- Closes one end of a linear slide and carries the customer's servo motor in line with the drive screw.
- Datum: underside of the slide, centre line. The screw's axis is at z 34.
- Motor: flange 60 square, pilot 50, four M5 on a circle of 70, peak torque 3.8 N m. Its face must stand 15 in front of the bearing seat and the base.
- Coupling, 30 across, starts 5 behind the plate; it should come out through the plate once the motor is off.
- Bearing seat: M4 threads at y ±23.5, z 18 and 50; two 5 mm dowels at y ±44, z 24, standing out 6.
- Base: 175 wide; M4 threads at y ±82.5, z 35.5 and y ±80, z 4.
- Cover: 147 wide, top at z 66.5; to be located by two 4 mm pins at y ±56, z 59.
- The machine's bed lies at z 0 and must not be touched; load plates pass at z 70.
- 600 a year, dry hall.

The motor must sit true to the screw, so the plate takes its position from the bearing seat's two dowels, in 5.03 mm holes. The base screws only hold it, through 4.5 mm clearance holes.

I mill it from 6061-T6 flat bar. Pilot bore, throat and motor threads are cut in one set-up, so they share one centre. The pilot is 50 H7 and 6 deep; behind it a 40 mm throat lets the 30 mm coupling out.

The four screws into the bearing seat lie under the motor's flange, so their heads sink into counterbores 8 mm deep. These sit 28.4 mm from the axis and break into the pilot's rim. The corner screws are so close to the edge that a closed counterbore would leave almost no wall, so their 5 mm deep pockets run out through the edge.

The lower edge ends at z 0.3: the dowels set the plate's height, and it must never lift the base off the bed.

The part in CadQuery (millimetres):

```python
"""Motor plate."""

import math
import cadquery as cq

LEAD_IN = 0.5  # chamfer at bores
PIN_LEAD_IN = 0.3
CORE = {3: 2.5, 4: 3.3, 5: 4.2, 6: 5.0, 8: 6.8}
REAM_STOCK, REAM_ROOM = 0.2, 0.5  # the drill before a reamer is so much smaller, and goes so much deeper
PRESS, SLIP = 0.03, 0.03  # a dowel's hole under and over its size
PIN_D = 5
SMALL_PIN_D = 4
PIN_SET = 6
WIDTH = 175
HALF = WIDTH / 2
PLATE_T = 15
AXIS_Z = 34  # the screw, above the underside
WALL_TOP, WALL_KNEE, WALL_CROWN = 41, 34.5, 84.5
WAIST = [(HALF, 7, 1), (HALF - 1.7, 9, 3.5), (HALF, 16.5, 3)]  # shallow flute near the foot: y, z, radius
ROOF_Z, ROOF_HALF, EAVE_Z = 66.5, 73.5, 61
LEDGE_Y = 48.5
PLATE_ROOF = [(ROOF_HALF, EAVE_Z, 2), (LEDGE_Y, ROOF_Z, 3)]  # the plate has the cover's shoulders without its step
COVE_Z, COVE_R = 43, 7  # where the plate's edge turns in under the cover
PLATE_LIFT = 0.3  # the plate ends above the slide's underside, so that only the base lies on the machine's bed
CORNER_SCREWS = [(82.5, 35.5), (80, 4)]  # upper and lower, y and z
NOTCH_W = 8
PORT_Y = 56
PORT_Z = 59
PILOT_D, PILOT_DEPTH, MOTOR_PCD = 50, 6, 70
THROAT_D = 40  # clears the coupling
MOTOR_TAP = (5, 10, 12, 5.6)  # thread, its depth, depth of the core hole, diameter of the lead-in
PLATE_SCREW = (23.5, 16)  # either side of the axis, across and up
PLATE_HOLE = (4.5, PLATE_T, 8, 8)  # through hole; counterbore's diameter and depth
PLATE_NOTCH = 5
PLATE_PIN = (44, 24)
PIN_SLIPPED = (PIN_D + SLIP, PIN_SET + 1)
COVER_PIN = (SMALL_PIN_D - PRESS, PIN_SET)


def pair(y, z):
    """Two places on an end face, left and right."""
    return [(y, z), (-y, z)]


def mirrored(half):
    return half + [(-y, *rest) for y, *rest in reversed(half)]


def about_axis(y, z):
    return [(y, AXIS_Z + z), (-y, AXIS_Z + z), (-y, AXIS_Z - z), (y, AXIS_Z - z)]


def on_circle(pcd, angles, z=AXIS_Z):
    return [(pcd / 2 * math.cos(math.radians(a)), z + pcd / 2 * math.sin(math.radians(a))) for a in angles]


CORNERS = [p for corner in CORNER_SCREWS for p in pair(*corner)]
PORTS = pair(PORT_Y, PORT_Z)
MOTOR_TAPS = on_circle(MOTOR_PCD, (45, 135, 225, 315))
PLATE_EDGE = mirrored([(HALF, PLATE_LIFT, 0.5), *WAIST, (HALF, WALL_KNEE, 3), (WALL_CROWN, WALL_TOP, 2), (ROOF_HALF, COVE_Z, COVE_R), *PLATE_ROOF])

FRONT = cq.Plane(origin=(0, 0, 0), xDir=(0, -1, 0), normal=(-1, 0, 0))  # looks toward the motor
BACK = cq.Plane(origin=(PLATE_T, 0, 0), xDir=(0, 1, 0), normal=(1, 0, 0))


def slab(corners, thickness):
    """A plate from corners (y, z, radius)."""
    body = cq.Workplane("YZ").polyline([c[:2] for c in corners]).close().extrude(thickness)
    for radius in sorted({c[2] for c in corners}):
        spots = [c[:2] for c in corners if c[2] == radius]
        body = (
            body.edges("|X")
            .filter(lambda e: any(math.dist((e.Center().y, e.Center().z), s) < 1e-3 for s in spots))
            .fillet(radius)
        )
    return body


def turned(profile):
    """A solid of revolution about z from points (radius, z)."""
    return cq.Workplane("XZ").polyline(profile).close().revolve(360, (0, 0, 0), (0, 1, 0))


def mouth(d, lead_in):
    return [(0, 0), (d / 2 + lead_in, 0), (d / 2, -lead_in)]


def drill_point(d, depth):
    return [(d / 2, -depth), (0, -depth - d / 2 / math.tan(math.radians(59)))]


def tapped(d, depth, drilled, mouth_d):
    """The profile of a tapped hole, from its face at z = 0 downward."""
    core = CORE[d]
    return mouth(d, (mouth_d - d) / 2) + [(d / 2, -depth), (core / 2, -depth)] + drill_point(core, drilled)


def reamed(d, depth):
    """The profile of a reamed hole, from its face at z = 0 downward."""
    core = round(d - REAM_STOCK, 1)
    return mouth(d, PIN_LEAD_IN) + [(d / 2, -depth), (core / 2, -depth)] + drill_point(core, depth + REAM_ROOM)


def clearance(d, depth, head=0, sunk=0):
    """The profile of a clearance hole, from its face at z = 0 downward."""
    r = d / 2
    top = [(head / 2, 0), (head / 2, -sunk), (r, -sunk)] if head else [(r, 0)]
    return [(0, 0), *top, (r, -depth), (0, -depth)]


def bore(*steps):
    """The profile of a stepped bore from (diameter, depth), with a lead-in at each step."""
    profile, z = [(0, 0)], 0
    for d, depth in steps:
        profile += [(d / 2 + LEAD_IN, -z), (d / 2, -z - LEAD_IN), (d / 2, -depth)]
        z = depth
    return profile + [(0, -z)]


def holes(face, places, profile):
    """The cutters for a pattern of holes."""
    cutter = turned(profile).val()
    return cq.Workplane(face).pushPoints(places).eachpoint(lambda loc: cutter.moved(loc), True)


def notches():
    """Slots from the corner screws out beyond the edge: the upper ones sideways, the lower ones down."""
    (y1, z1), (y2, z2) = CORNER_SCREWS
    reach = 1.5 * NOTCH_W
    return (
        cq.Workplane("YZ")
        .pushPoints(pair(y1 + reach / 2, z1))
        .slot2D(reach + NOTCH_W, NOTCH_W)
        .extrude(PLATE_NOTCH)
        .pushPoints(pair(y2, z2 - reach / 2))
        .slot2D(reach + NOTCH_W, NOTCH_W, 90)
        .extrude(PLATE_NOTCH)
    )


plate = (
    slab(PLATE_EDGE, PLATE_T)
    .cut(notches())
    .cut(holes(FRONT, [(0, AXIS_Z)], bore((PILOT_D, PILOT_DEPTH), (THROAT_D, PLATE_T))))
    .cut(holes(FRONT, MOTOR_TAPS, tapped(*MOTOR_TAP)))
    .cut(holes(FRONT, about_axis(*PLATE_SCREW), clearance(*PLATE_HOLE)))
    .cut(holes(FRONT, CORNERS, clearance(*PLATE_HOLE[:2])))
    .cut(holes(BACK, pair(*PLATE_PIN), reamed(*PIN_SLIPPED)))
    .cut(holes(BACK, PORTS, reamed(*COVER_PIN)))
)

result = plate
```
